Each of a robot's three arms turns in one of these: 450 a year. Zero is the shoulder axis at the arm's middle plane; x runs along the axis, y inward, z up.

A 20 × 20 mm slotted beam runs parallel, centred at y 2, z 33. A stop that straddles it begins at x 36; this part bears on it, which sets the arm's place along the beam. The 8 mm shaft needs two 608 bearings, at x 7–14 and 25.8–32.8. The arm's hub, 23.4 mm across, ends at x 5.5.

The motor, 42.3 mm square and 48 long, has its axis at y 37.3 and its face at x 33. It hangs on a 3 mm plate, rounded to a radius of 24 mm about the shaft, with M3 screws at (y, z) 9, ±14 and −7, 14. It must shift 1 mm either way in y against 48 N, and draw out toward +x. Its leads rise at the rear, to a 10 × 10 × 4.5 mm plug.

A disc takes one M3 screw from below at x 11.5, y 65.7, z −23.4. Arm torque peaks at 1.65 N m; the motor runs warm.

One piece has to hold bearings, motor and beam in line, so I print it in ASA, which stands a warm motor. It stands on the wall behind the motor, so both bearing seats print upright. The bearings' housing and the beam's sleeve begin 28.4 mm above the bed, on supports that are broken away. The seats are then bored to 21.91 mm, a press fit for a 22 mm ring.

Each bearing goes in from its own end against a 19 mm step. The step holds only the outer ring, and a drift through one bearing pushes the other out.

A closed sleeve surrounds the beam, 5 mm thick in front, and takes the arm's torque. Two M5 screws hold it, one from the top and one from the front.

The motor's pocket has 2 mm walls above and below and is open toward +x. A 9 mm slot in its top lets the leads slide out with the motor, and the end wall has a seat for their plug. Under the bearings an M3 jack screw, in a trapped nut, pushes the motor against the belt. A small boss below takes the disc's screw.

The part in FreeCAD (millimetres):

```python
"""Drive bracket. Slides onto the beam and holds both shoulder bearings. The motor lies in its box and tray, which are open toward +x."""

import math
import FreeCAD as App
import Part
from FreeCAD import Vector

M3_CLEAR, M5_CLEAR = 3.4, 5.5
NUT_SLOT_W, NUT_SLOT_T = 5.8, 2.7
M3_INSERT_D, M3_INSERT_L = 4, 4
LEAD_IN = 0.5
BEAM = 20
BEAM_Y, BEAM_Z = 2, 33
BEAM_TOP, BEAM_BOTTOM = BEAM_Z + BEAM / 2, BEAM_Z - BEAM / 2
BEAM_FRONT, BEAM_BACK = BEAM_Y - BEAM / 2, BEAM_Y + BEAM / 2
FLANGE = 4.6
FLANGE_TOP = BEAM_TOP + FLANGE
SLIP = 0.4
MOTOR_Y = 37.3
MOTOR_L = 48
MOTOR_CORNER = 4
MOTOR_FACE_X = 33
GROMMET_SLOT_W = 9  # lets grommet and leads through the top of the motor's box
MOTOR_LEAD_Y = 48
MOTOR_LEAD_Z = 10
LEAD_PLUG_Y = 36
LEAD_PLUG_W = 10
LEAD_PLUG_T = 4.5
LEAD_PLUG_END_W, PLUG_PRESS = 8, 0.04
TENSION_TRAVEL = 1  # each way, in the plate's slots
JACK_SCREW_X = 21.5
JACK_SCREW_Z = -13
JACK_NUT_Y = 8
JACK_MOUTH_Y = -3
TRAY_X = -21.4
BRACKET_X = 7
STEEL_T = 3
PLATE_SCREWS = [(9, -14), (9, 14), (-7, 14)]
SLEEVE_WALL, SLEEVE_EDGE_R = 5, 1.5
SLEEVE_FRONT, SLEEVE_BACK = BEAM_FRONT - SLEEVE_WALL, BEAM_BACK + SLEEVE_WALL
NOSE_R, NOSE_CREASE_Z = 16, 19
DRUM_R, SHELL = 24, 2
BOX_HALF, BOX_CORNER_R, BOX_HEEL_Y = 23.4, 4, 19.5
BOX_END_Y = MOTOR_Y + BOX_HALF + TENSION_TRAVEL
BRACKET_SCREW_X = 21.5
RISER_Y, RISER_W = 24, 9  # the harness rises from the plug in a groove of the tray's end wall
DISC_SCREW, DISC_BOSS_D, DISC_BOSS_H = (11.5, BOX_END_Y + 4), 8, 8
BEARING_W = 7
BEARING_STEP_D = 19
BEARING_SEAT_D, BEARING_SUNK = 21.91, 0.2
BEARING_XS = (BRACKET_X, MOTOR_FACE_X - BEARING_SUNK - BEARING_W)
X, Y, Z = Vector(1, 0, 0), Vector(0, 1, 0), Vector(0, 0, 1)


def block(x0, x1, y0, y1, z0, z1):
    """A box between these limits."""
    return Part.makeBox(x1 - x0, y1 - y0, z1 - z0, Vector(x0, y0, z0))


def outline(points):
    """A face bounded by straight lines through the points."""
    return Part.Face(Part.makePolygon(points + points[:1]))


def edges_at(solid, *corners):
    """The edges along x that pass through these (y, z) corners."""
    return [e for e in solid.Edges
            if any(math.hypot(e.CenterOfMass.y - y, e.CenterOfMass.z - z) < 1e-3 for y, z in corners)]


def tangent_point(point, radius, way):
    """Where a line from the point touches a circle about the origin."""
    angle = math.atan2(point[1], point[0]) + way * math.acos(radius / math.hypot(*point))
    return radius * math.cos(angle), radius * math.sin(angle)


def bracket_body():
    """Sleeve round the beam, motor box and the bearings' nose."""
    crease, heel = (SLEEVE_FRONT, NOSE_CREASE_Z), (BOX_HEEL_Y, -BOX_HALF)
    slope = (BOX_HALF - NOSE_CREASE_Z) / (BOX_HEEL_Y - SLEEVE_FRONT)
    sleeve_top = [(SLEEVE_FRONT, FLANGE_TOP), (SLEEVE_BACK, FLANGE_TOP)]
    box_end = [(BOX_END_Y, BOX_HALF), (BOX_END_Y, -BOX_HALF)]
    path = [tangent_point(crease, NOSE_R, 1), crease, *sleeve_top,
            (SLEEVE_BACK, NOSE_CREASE_Z + slope * (SLEEVE_BACK - SLEEVE_FRONT)),
            (BOX_HEEL_Y, BOX_HALF), *box_end, heel, tangent_point(heel, NOSE_R, -1)]
    points = [Vector(BRACKET_X, y, z) for y, z in path]
    nose = Part.Arc(points[-1], Vector(BRACKET_X, -NOSE_R, 0), points[0]).toShape()
    side = Part.Face(Part.Wire(Part.makePolygon(points).Edges + [nose]))
    body = side.extrude(X * (MOTOR_FACE_X - BRACKET_X))
    body = body.makeFillet(SLEEVE_EDGE_R, edges_at(body, *sleeve_top))
    body = body.makeFillet(BOX_CORNER_R, edges_at(body, *box_end))
    return body.cut(block(BRACKET_X, MOTOR_FACE_X, BEAM_FRONT, BEAM_BACK + SLIP, BEAM_BOTTOM - SLIP, BEAM_TOP))


def beam_saddle():
    """The last 3 mm, which straddle the beam above the motor plate's round end and bear on the stop."""
    path = [(SLEEVE_FRONT, 0), (BEAM_FRONT, 0), (BEAM_FRONT, BEAM_TOP), (BEAM_BACK + SLIP, BEAM_TOP),
            (BEAM_BACK + SLIP, BEAM_BOTTOM), (SLEEVE_BACK, BEAM_BOTTOM), (SLEEVE_BACK, FLANGE_TOP), (SLEEVE_FRONT, FLANGE_TOP)]
    saddle = outline([Vector(MOTOR_FACE_X, y, z) for y, z in path]).extrude(X * STEEL_T)
    saddle = saddle.makeFillet(SLEEVE_EDGE_R, edges_at(saddle, *path[-2:]))
    saddle = saddle.cut(Part.makeCylinder(DRUM_R + SLIP, STEEL_T, Vector(MOTOR_FACE_X, 0, 0), X))
    return saddle.makeFillet(0.3, [min(saddle.Edges, key=lambda e: e.CenterOfMass.z)])


def motor_pocket(x0, x1):
    half = BOX_HALF - SHELL
    near, far = MOTOR_Y - half - TENSION_TRAVEL, BOX_END_Y - SHELL
    pocket = block(x0, x1, near, far, -half, half)
    pocket = pocket.makeChamfer(MOTOR_CORNER, edges_at(pocket, (near, -half), (near, half)))
    return pocket.makeFillet(BOX_CORNER_R - SHELL, edges_at(pocket, (far, -half), (far, half)))


def nut_slot(length):
    """A slot for the jack screw's M3 nut; it is open toward -z, and its end seats the nut on the screw's axis."""
    corner = NUT_SLOT_W / math.sqrt(3)
    section = [(0, corner), (NUT_SLOT_W / 2, corner / 2), (NUT_SLOT_W / 2, -length), (-NUT_SLOT_W / 2, -length), (-NUT_SLOT_W / 2, corner / 2)]
    return outline([Vector(JACK_SCREW_X + x, JACK_NUT_Y, JACK_SCREW_Z + z) for x, z in section]).extrude(Y * NUT_SLOT_T)


tray = block(TRAY_X, BRACKET_X, BOX_HEEL_Y, BOX_END_Y, -BOX_HALF, BOX_CORNER_R + SHELL - BOX_HALF)
tray = tray.makeFillet(BOX_CORNER_R, edges_at(tray, (BOX_END_Y, -BOX_HALF)))
wall_x = MOTOR_FACE_X - MOTOR_L - SLIP
low, high = (MOTOR_LEAD_Z + s * (LEAD_PLUG_END_W + SLIP) / 2 for s in (-1, 1))

bracket = bracket_body().fuse(beam_saddle()).fuse(tray).removeSplitter()
bracket = bracket.cut(motor_pocket(wall_x, MOTOR_FACE_X))
bracket = bracket.cut(block(BRACKET_X, MOTOR_FACE_X, MOTOR_Y - GROMMET_SLOT_W / 2, MOTOR_Y + GROMMET_SLOT_W / 2, 0, BOX_HALF))

# The tray's end wall has a seat for the motor's plug, and grooves for its lead and for the harness
bracket = bracket.fuse(motor_pocket(TRAY_X, wall_x)).removeSplitter()
groove_x = TRAY_X + SLIP + LEAD_PLUG_T
plug_half = (LEAD_PLUG_W - PLUG_PRESS) / 2
bracket = bracket.cut(block(TRAY_X, groove_x, LEAD_PLUG_Y - plug_half, LEAD_PLUG_Y + plug_half,
                            MOTOR_LEAD_Z - plug_half, MOTOR_LEAD_Z + plug_half))
bracket = bracket.cut(block(TRAY_X, groove_x, RISER_Y, MOTOR_LEAD_Y, low, high))
for y in (RISER_Y, MOTOR_LEAD_Y):
    bracket = bracket.cut(block(TRAY_X, groove_x, y - RISER_W / 2, y + RISER_W / 2, low, BOX_HALF))

disc_x, disc_y = DISC_SCREW
boss_r = DISC_BOSS_D / 2
boss_sides = Part.makePolygon([
    Vector(disc_x + boss_r, disc_y, -BOX_HALF),
    Vector(disc_x + boss_r, BOX_END_Y - SHELL, -BOX_HALF),
    Vector(disc_x - boss_r, BOX_END_Y - SHELL, -BOX_HALF),
    Vector(disc_x - boss_r, disc_y, -BOX_HALF),
])
boss_round = Part.Arc(Vector(disc_x - boss_r, disc_y, -BOX_HALF),
                      Vector(disc_x, disc_y + boss_r, -BOX_HALF),
                      Vector(disc_x + boss_r, disc_y, -BOX_HALF)).toShape()
boss = Part.Face(Part.Wire(boss_sides.Edges + [boss_round])).extrude(Z * DISC_BOSS_H)
bracket = bracket.fuse(boss).removeSplitter()
bracket = bracket.cut(Part.makeCylinder(M3_INSERT_D / 2, M3_INSERT_L + 2, Vector(disc_x, disc_y, -BOX_HALF), Z))
for y, z in PLATE_SCREWS:
    bracket = bracket.cut(Part.makeCylinder(M3_INSERT_D / 2, M3_INSERT_L + 2, Vector(MOTOR_FACE_X, y, z), -X))

# The jack screw goes in under the nose, through a nut that is pushed up into a slot
bracket = bracket.cut(Part.makeCylinder(M3_CLEAR / 2, MOTOR_Y + NOSE_R, Vector(JACK_SCREW_X, MOTOR_Y, JACK_SCREW_Z), -Y))
bracket = bracket.cut(block(JACK_SCREW_X - M3_CLEAR / 2, JACK_SCREW_X + M3_CLEAR / 2,
                            JACK_MOUTH_Y - NOSE_R, JACK_MOUTH_Y, -BOX_HALF, JACK_SCREW_Z))
bracket = bracket.cut(nut_slot(BOX_HALF))

# Seats for two 608 bearings, each with a step for the outer ring; a drift through one pushes the other out
seat, step = BEARING_SEAT_D / 2, BEARING_STEP_D / 2
first, second = BEARING_XS[0] + BEARING_W, BEARING_XS[1]
bore = [(0, BRACKET_X), (seat + LEAD_IN, BRACKET_X), (seat, BRACKET_X + LEAD_IN), (seat, first), (step, first),
        (step, second), (seat, second), (seat, MOTOR_FACE_X - LEAD_IN), (seat + LEAD_IN, MOTOR_FACE_X), (0, MOTOR_FACE_X)]
bracket = bracket.cut(outline([Vector(x, r, 0) for r, x in bore]).revolve(Vector(0, 0, 0), X, 360))

for at, way in ((Vector(BRACKET_SCREW_X, BEAM_Y, BEAM_TOP), Z), (Vector(BRACKET_SCREW_X, BEAM_FRONT, BEAM_Z), -Y)):
    bracket = bracket.cut(Part.makeCylinder(M5_CLEAR / 2, SLEEVE_WALL, at, way))

result = bracket.removeSplitter()
Part.show(result)
```
